A foam drone of up to 3.5 kg slides to a stop on its belly, on grass or gravel, after touching down at 2 m/s. This part keeps the foam from wearing away round the camera opening.

Requirements, with y measured aft from the nose on the centre line:
1. It lies on the flat of the belly, an oval about 120 mm wide and 330 mm long, from y 168 to 500. The oval narrows aft like an egg: it is about 84 mm wide at y 403 and 74 mm at y 430.
2. The camera well opens through the belly from y 302 to 432, 54 mm wide, with 18 mm corner radii. It must stay clear.
3. The launch hook's well ends at y 234 and must stay clear too.
4. It may stand at most 1 mm proud, for low drag.
5. It is held by its own self-adhesive back, and should be replaceable at a ranger post.
6. Quantity: 1,000 a year plus spares.

Wear, not strength, decides here, so a film is enough. PET of 0.5 mm is tough and smooth, and stays within the 1 mm allowed. A steel-rule die cuts outline and window in one stroke.

The film is 72 mm wide and 226 mm long, from y 236 to 462. It begins 2 mm behind the hook's well. Its 35 mm corner radii leave no sharp corner. The rear of the belly's oval sets the width: near y 430 the film stays about 1 mm inside the flat on each side. A film 84 mm wide, with radii of 36 mm, would overhang the flat there by up to 5 mm on each side, and its edge would stand about 1.5 mm off the foam, where grass can lift it.

The window measures 56 x 132 mm, 1 mm larger than the camera well on every side, so a slightly crooked film doesn't hang over the edge. That leaves 65 mm of film ahead of the well, 29 mm behind it and 8 mm along each side.

CAD program (CadQuery, mm):

```python
"""Belly skid."""

import cadquery as cq

SKID, SKID_Y, SKID_T, SKID_CORNER = (72, 226), 349, 0.5, 35  # stays on the belly's flat, which narrows aft
SKID_WINDOW, SKID_WINDOW_Y, WELL_CORNER = (56, 132), 367, 18


def make_belly_skid():
    """Wear film round the camera well; it takes the landing.
    The origin is the middle of the film's underside, 349 mm aft of the nose; y runs aft and z up, toward the belly."""
    window = (
        cq.Workplane("XY")
        .center(0, SKID_WINDOW_Y - SKID_Y)
        .rect(*SKID_WINDOW)
        .extrude(SKID_T)
        .edges("|Z")
        .fillet(WELL_CORNER)
    )
    return (
        cq.Workplane("XY")
        .rect(*SKID)
        .extrude(SKID_T)
        .edges("|Z")
        .fillet(SKID_CORNER)
        .cut(window)
    )


result = make_belly_skid()
```
